Datum: the motor's mounting face; z runs rearward, so the output end is negative.

- Carries a servo motor's rotor and drives the customer's coupling.
- Coupling: 19 h6, tip at −55, hub stops at −6; key 6 x 6 x 40 centred at −32.5; M6 thread in the tip.
- Lip seal for 20 mm, z −3.5 to 3.5.
- Front bearing, bore 20, z 6 to 20, fixed both ways; a 1.2 mm circlip holds its front.
- Rotor sheets, bore 24, z 38 to 98, with a 5 mm ring at each end, all pressed on from the rear. A tab 4.9 wide, reaching in to 10.2 from the axis, must line up with the key.
- Rear bearing, bore 17, z 118 to 130.
- Encoder hub, bore 9, from z 143, drawn on by a central M4 screw.
- 12 Nm peak, 3000 rpm, 600 N across the key's middle.
- 20,000 a year.

The rotor, rear bearing and encoder go on from the rear, so the diameters fall from a 29 mm collar towards the encoder: 24.04, 22, 17.01, 14 and 9 mm. The collar's rear face, at z = 33, stops the rotor. A 26 mm step in front of it locates the front bearing.

Bending at that bearing's centre is 600 N x 45.5 mm on 20 mm, or 35 MPa. The circlip's groove, 19 mm across, sees 34 MPa, and its sharp corners may triple that. Torsion at 12 Nm is 9 MPa on 19 mm. C45 carries all of this. It also hardens, which the seal's track needs.

I turn it from bar between chuck and centre and grind the seats. The press fits are 0.01 mm at the bearings and 0.04 mm at the rotor's sheets. A square shoulder at −6 stops the coupling's hub. The rotor's keyway is 5 mm wide, in line with the output key, and runs out of the 22 mm waist, so the sheets' tabs can enter from the rear.

The model, in FreeCAD:

```python
"""Shaft."""

import math
import FreeCAD as App
import Part
from FreeCAD import Vector

PILOT_H = 5
FRONT_BEARING = (20, 47, 14)
FRONT_BEARING_Z = 6
REAR_BEARING = (17, 40, 12)
HOUSING_END = 130
REAR_T = 10
COVER_Z = HOUSING_END + REAR_T
STACK_Z, SHEET, SHEETS = 38, 0.5, 120
STACK = SHEET * SHEETS
CORE_BORE = 24
CORE_KEYWAY = (5, 10)
RING_T = 5
SHAFT_D, SHAFT_OUT, TIP_TAP, SEAT_GRIP, CORE_GRIP = 19, 55, 16, 0.01, 0.04  # 19 h6, tapped M6
SHOULDER_Z = -PILOT_H - 1  # IEC 60072: a hub stops on this square shoulder, 1 mm clear of the motor's front end, which stands PILOT_H out from the mounting face
COLLAR_D, COLLAR_L, STOP_D, WAIST_D, NECK_D, STUB_D, STUB_L, STUB_TAP = 26, 4, 29, 22, 14, 9, 13, 10
KEY_W = 6
KEY_L = 40
KEY_DEPTH = 3.5
KEY_Z = -32.5
ENCODER_Z = COVER_Z + 3


def section(points):
    """Half the section of a round piece, as (r, z) corners."""
    return Part.Face(Part.makePolygon([Vector(r, 0, z) for r, z in [*points, points[0]]]))


def revolved(points):
    """A round piece about the Z axis, from its half section."""
    return section(points).revolve(Vector(0, 0, 0), Vector(0, 0, 1), 360)


def drilled(at, way, d, depth, tap, tap_depth):
    """A drilled hole with its 140 degree point; a thread is plain, at its major diameter."""
    mouth = [(tap / 2, 0), (tap / 2, tap_depth), (d / 2, tap_depth)]
    hole = revolved([(0, 0), *mouth, (d / 2, depth), (0, depth + d / 2 / math.tan(math.radians(70)))])
    hole.Placement = App.Placement(at, App.Rotation(Vector(0, 0, 1), way))
    return hole


def keyway(x, start, end, width, height):
    """A round-ended slot along Z, from its floor at x outwards; start and end are the centres of its ends."""
    r = width / 2
    a, b = Vector(x, -r, start), Vector(x, -r, end)
    c, d = Vector(x, r, end), Vector(x, r, start)
    wire = Part.Wire([
        Part.LineSegment(a, b).toShape(),
        Part.Arc(b, Vector(x, 0, end + r), c).toShape(),
        Part.LineSegment(c, d).toShape(),
        Part.Arc(d, Vector(x, 0, start - r), a).toShape(),
    ])
    return Part.Face(wire).extrude(Vector(height, 0, 0))


CLIP_Z = FRONT_BEARING_Z + FRONT_BEARING[2]
REAR_BEARING_Z = HOUSING_END - REAR_BEARING[2]
SHAFT_END = ENCODER_Z + STUB_L
STOP_Z, CORE_END = STACK_Z - RING_T, STACK_Z + STACK + RING_T + 1
SHAFT_STEPS = [  # diameter, from, to, and the chamfers at its front and at its back: a lead-in, or only a broken edge on a narrow shoulder
    (SHAFT_D, -SHAFT_OUT, SHOULDER_Z, 0.5, 0), (FRONT_BEARING[0] + SEAT_GRIP, SHOULDER_Z, CLIP_Z, 0.1, 0), (COLLAR_D, CLIP_Z, CLIP_Z + COLLAR_L, 0.5, 0),
    (STOP_D, CLIP_Z + COLLAR_L, STOP_Z, 0.5, 0.2), (CORE_BORE + CORE_GRIP, STOP_Z, CORE_END, 0, 0.5), (WAIST_D, CORE_END, REAR_BEARING_Z, 0, 0.5),
    (REAR_BEARING[0] + SEAT_GRIP, REAR_BEARING_Z, HOUSING_END + 1, 0, 0.5), (NECK_D, HOUSING_END + 1, ENCODER_Z, 0, 0.5), (STUB_D - 0.01, ENCODER_Z, SHAFT_END, 0, 0.5)]
SHAFT_GROOVE = (19, FRONT_BEARING_Z - 1.3, FRONT_BEARING_Z)  # DIN 471
CORE_KEYWAY_Z = (STACK_Z, REAR_BEARING_Z + 1)  # centres of its ends; it runs out of the waist


def shaft_outline():
    """(r, z) from the tip to the stub."""
    points = [p for d, start, end, front, back in SHAFT_STEPS for p in ((d / 2 - front, start), (d / 2, start + front), (d / 2, end - back), (d / 2 - back, end))]
    return list(dict.fromkeys(points))


shaft = revolved([(0, -SHAFT_OUT), *shaft_outline(), (0, SHAFT_END)])
d, start, end = SHAFT_GROOVE
shaft = shaft.cut(revolved([(d / 2, start), (d, start), (d, end), (d / 2, end)]))

tip, stub = Vector(0, 0, -SHAFT_OUT), Vector(0, 0, SHAFT_END)
up, down = Vector(0, 0, 1), Vector(0, 0, -1)
shaft = shaft.cut(drilled(tip, up, 5, TIP_TAP + 4, 6, TIP_TAP))
shaft = shaft.cut(drilled(stub, down, 3.3, STUB_TAP + 3, 4, STUB_TAP))
# 60 degree centres
shaft = shaft.cut(Part.makeCone(3.5, 2.5, 1.73, tip, up))
shaft = shaft.cut(Part.makeCone(2.5, 1.5, 1.73, stub, down))

key_reach = (KEY_L - KEY_W) / 2
shaft = shaft.cut(keyway(SHAFT_D / 2 - KEY_DEPTH, KEY_Z - key_reach, KEY_Z + key_reach, KEY_W, KEY_W))
shaft = shaft.cut(keyway(CORE_KEYWAY[1], CORE_KEYWAY_Z[0], CORE_KEYWAY_Z[1], CORE_KEYWAY[0], CORE_KEYWAY[0]))

result = shaft.removeSplitter()
Part.show(result)
```
